In a servo motor the front bearing sits in a pocket that nobody can reach once the rotor is in. This part goes in with the rotor and holds the bearing's outer ring. The datum is the ring's rear face, on the shaft's axis.
1. The outer ring is 52 mm outside and 43.3 mm inside. It stands 0.15 mm proud of the housing.
2. Four M4 screws come through the housing from the front, on a 62 mm circle, 90° apart. Their tips end 3 mm behind the datum.
3. On its way in the part passes through a 77 mm bore lined with magnet-attracting teeth.
4. A shaft collar of 36 mm turns inside it. A ring of 74 mm turns 5 mm behind the datum.
5. The shaft pushes the bearing rearward with 196 N.
6. 8,000 are needed a year.

The screws arrive from the far side, so the part has to be its own nut. A flat ring with four tapped M4 holes does this without loose nuts near the rotor.

Its outside is 73 mm, which leaves 2 mm all round in the 77 mm bore and 3.5 mm of steel outside each thread. The bore of 45 mm overlaps the bearing's outer ring by 3.5 mm, stays off its inner parts and clears the turning collar by 4.5 mm. As the outer ring stands proud, the retainer presses on it and not on the housing.

At 3 mm thick it gives each screw about four turns of thread, enough for a share of 49 N plus the clamping, and leaves 2 mm to the ring turning behind.

DC01 sheet is pierced and blanked in one stroke, so bore and rim are concentric. The holes are drilled and tapped in a jig, and zinc keeps rust off.

The part in build123d (millimetres):

```python
"""Bearing retainer."""

import math
from build123d import *

RETAINER_D = 73
RETAINER_BORE = 45
RETAINER_T = 3
RETAINER_PCD = 62


def polar(radius, degrees):
    return radius * math.cos(math.radians(degrees)), radius * math.sin(math.radians(degrees))


def circle_of(pcd, count, first):
    return [polar(pcd / 2, first + k * 360 / count) for k in range(count)]


RETAINER_SCREWS = circle_of(RETAINER_PCD, 4, 45)

with BuildPart() as retainer:
    with BuildSketch():
        Circle(RETAINER_D / 2)
        Circle(RETAINER_BORE / 2, mode=Mode.SUBTRACT)
        with Locations(*RETAINER_SCREWS):
            Circle(2, mode=Mode.SUBTRACT)  # M4
    extrude(amount=RETAINER_T)

result = retainer.part
```
